Output gear for the pan and tilt axes of a camera, where any play shows in the picture. Heights are from the shaft's flange face, outward.

- Pinion: steel, 20 teeth, normal module 0.7, 30° left-hand helix, 56.58 mm from the shaft's axis. Ratio 6:1.
- Shaft: 23.96 mm pilot, 2 mm high, with three M3 threads at radius 16, 120° apart.
- The frame lies 3.5 mm behind the flange face.
- A second toothed wheel takes up the play. It slides along the axis, up to 3.3 mm from the flange face, and has a 2 mm web. This part must centre it and turn it; its openings will be made to suit.
- Three coil springs, 7.2 mm inside, push on that wheel round the M3 screws. Their retaining plate sits at 9.8 mm.
- 2.9 N m at up to 10 rpm, greased.
- 8,000 a year.

Six times 20 gives 120 teeth, with a right-hand helix and a 97.0 mm pitch diameter. The peak drive force there is 2.9/0.0485 = 60 N, and the springs add about 90 N. That is still light work for a 4 mm face, so the wheel needn't be steel.

I cast the blank in zinc, which fills thin ribs and posts well. The bore is then cut to 24 mm and the teeth are hobbed true to it, because runout would return as play.

A 2 mm web sits on the flange, while the rim reaches 2 mm back toward the frame. That gives the teeth width without adding height.

Three curved ribs at radius 28 to 30 mm, each spanning 50°, centre the second wheel and carry it round while it slides.

Three posts rise to 9.8 mm round the screw holes. They take the screws' clamping force straight to the flange and guide the springs; at 6.3 mm across the tip they pass inside them. Ribs and posts have at least 1° of draft.

CAD program (build123d, mm):

```python
"""Fixed wheel. Carries the load. Its three ribs centre and key the sliding wheel.
z runs outward from the frame's face, so the shaft's flange face lies at z = 3.5."""

from math import acos, atan, cos, degrees, pi, radians, sin, tan
from build123d import *

def polar(r, *angles):
    return [(r * cos(radians(a)), r * sin(radians(a))) for a in angles]


WALL = 2
DRAFT = 1
CLEAR = {2: 2.4, 2.5: 2.9, 3: 3.4, 4: 4.5, 5: 5.5, 6: 6.6}  # ISO 273 clearance holes
THIRDS = (90, 210, 330)
MODULE, HELIX, WHEEL_TEETH, PINION_TEETH, BACKLASH = 0.7, 30, 120, 20, 0.08
WHEEL_R, PINION_R = (n * MODULE / cos(radians(HELIX)) / 2 for n in (WHEEL_TEETH, PINION_TEETH))
FIXED_Z = (1.5, 5.5)
SLIDING_Z = (6.8, 10.3)
FLANGE_Z = 3.5
RETAINER_Z = 13.3
PILOT_D = 24
WHEEL_SCREWS = polar(16, *THIRDS)
RIB_R = (28, 30)
RIB_ARC = (35, 85)
SPRING_Z = SLIDING_Z[0] + WALL


def circles(points, d):
    with BuildSketch() as sketch:
        with Locations(*points):
            Circle(d / 2)
    return sketch.sketch


def circle(r, x=0, y=0):
    return circles([(x, y)], 2 * r)


def polygon(points, r=0):
    with BuildSketch() as sketch:
        Polygon(*points, align=None)
        if r:
            fillet(sketch.vertices(), r)
    return sketch.sketch


def prism(outline, z0, z1, draft=0, on=Plane.XY):
    """The outline at z0, drawn to z1; draft narrows it on the way."""
    rise, solids = Vector(0, 0, abs(z1 - z0)), []
    for face in outline.faces():
        face = face if face.normal_at().Z > 0 else -face
        solid = Solid.extrude_taper(face, rise, draft) if draft else Solid.extrude(face, rise)
        solids.append(on.location * Pos(0, 0, z0) * (solid if z1 > z0 else solid.mirror(Plane.XY)))
    return solids


def trim(outline, z0, z1, draft=0, on=Plane.XY):
    add(prism(outline, z0, z1, draft, on), mode=Mode.INTERSECT)


def revolved(profile, on=Plane.XY):
    """A solid of revolution about the plane's normal, from (r, z) corners."""
    section = Face(Wire.make_polygon([(r, 0, z) for r, z in profile]))
    return on.location * Solid.revolve(section, 360, Axis.Z)


def turn(profile, points=((0, 0),), mode=Mode.ADD, on=Plane.XY):
    add([on.location * Pos(x, y) * revolved(profile) for x, y in points], mode=mode)


def bosses(points, d, z0, z1, draft=0, on=Plane.XY, mode=Mode.ADD):
    """Round bosses from their root z0 to their tip z1, d across at the tip."""
    root = d / 2 + abs(z1 - z0) * tan(radians(draft))
    turn([(0, z0), (root, z0), (d / 2, z1), (0, z1)], points, mode, on)


def holes(points, d, z0, z1, draft=0, on=Plane.XY):
    """Holes from their mouth z0 to their end z1, d across at the end."""
    bosses(points, d, z0, z1, draft, on, Mode.SUBTRACT)


ORIGIN = [(0, 0)]


def gear_outline(teeth):
    """Transverse section of involute teeth, one of them on +x."""
    r = teeth * MODULE / cos(radians(HELIX)) / 2
    pressure = atan(tan(radians(20)) / cos(radians(HELIX)))
    base, root, tip = r * cos(pressure), r - 1.25 * MODULE, r + MODULE

    def half_angle(radius):
        roll = acos(min(base / radius, 1))
        return degrees(pi / 2 / teeth - BACKLASH / 2 / r + tan(pressure) - pressure - tan(roll) + roll)

    edges, step = [], 360 / teeth
    for k in range(teeth):
        rising, falling = ([polar(radius, k * step + s * half_angle(radius))[0] for radius in (root, r, tip)] for s in (-1, 1))
        edges += [Edge.make_three_point_arc(*rising), Edge.make_line(rising[2], falling[2]), Edge.make_three_point_arc(*falling[::-1]),
                  Edge.make_line(falling[0], polar(root, (k + 1) * step - half_angle(root))[0])]
    return Wire(edges)


def twist(r, z):
    return degrees(z * tan(radians(HELIX)) / r)


def wheel_rim(z0, z1, toothed):
    """Right-handed teeth; both wheels lie on one helix."""
    if not toothed:
        return prism(circle(WHEEL_R + MODULE), z0, z1)
    section = gear_outline(WHEEL_TEETH)
    return Solid.make_loft([Pos(0, 0, z) * Rot(0, 0, twist(WHEEL_R, z)) * section for z in (z0, (z0 + z1) / 2, z1)], ruled=True)


RIM_D = 90


def rib_wedges(play=0):
    return Sketch() + [polygon([(0, 0), *polar(40, a + RIB_ARC[0] - play, a + RIB_ARC[1])]) - circle(5) for a in THIRDS]


toothed = True

with BuildPart() as wheel:
    add(wheel_rim(*FIXED_Z, toothed))
    holes(ORIGIN, RIM_D, FIXED_Z[0], FLANGE_Z, DRAFT)
    with BuildPart() as ribs:
        turn([(RIB_R[0], FIXED_Z[1]), (RIB_R[1], FIXED_Z[1]), (RIB_R[1] - 0.07, SPRING_Z + 0.5), (RIB_R[0] + 0.1, SPRING_Z + 0.5)])
        trim(rib_wedges(), FIXED_Z[1], RETAINER_Z, DRAFT)
    bosses(WHEEL_SCREWS, 6.3, FIXED_Z[1], RETAINER_Z, DRAFT)
    holes(WHEEL_SCREWS, CLEAR[3], RETAINER_Z, FLANGE_Z, DRAFT)
    holes(ORIGIN, PILOT_D if toothed else PILOT_D - 0.8, FLANGE_Z, FIXED_Z[1])

result = wheel.part
```
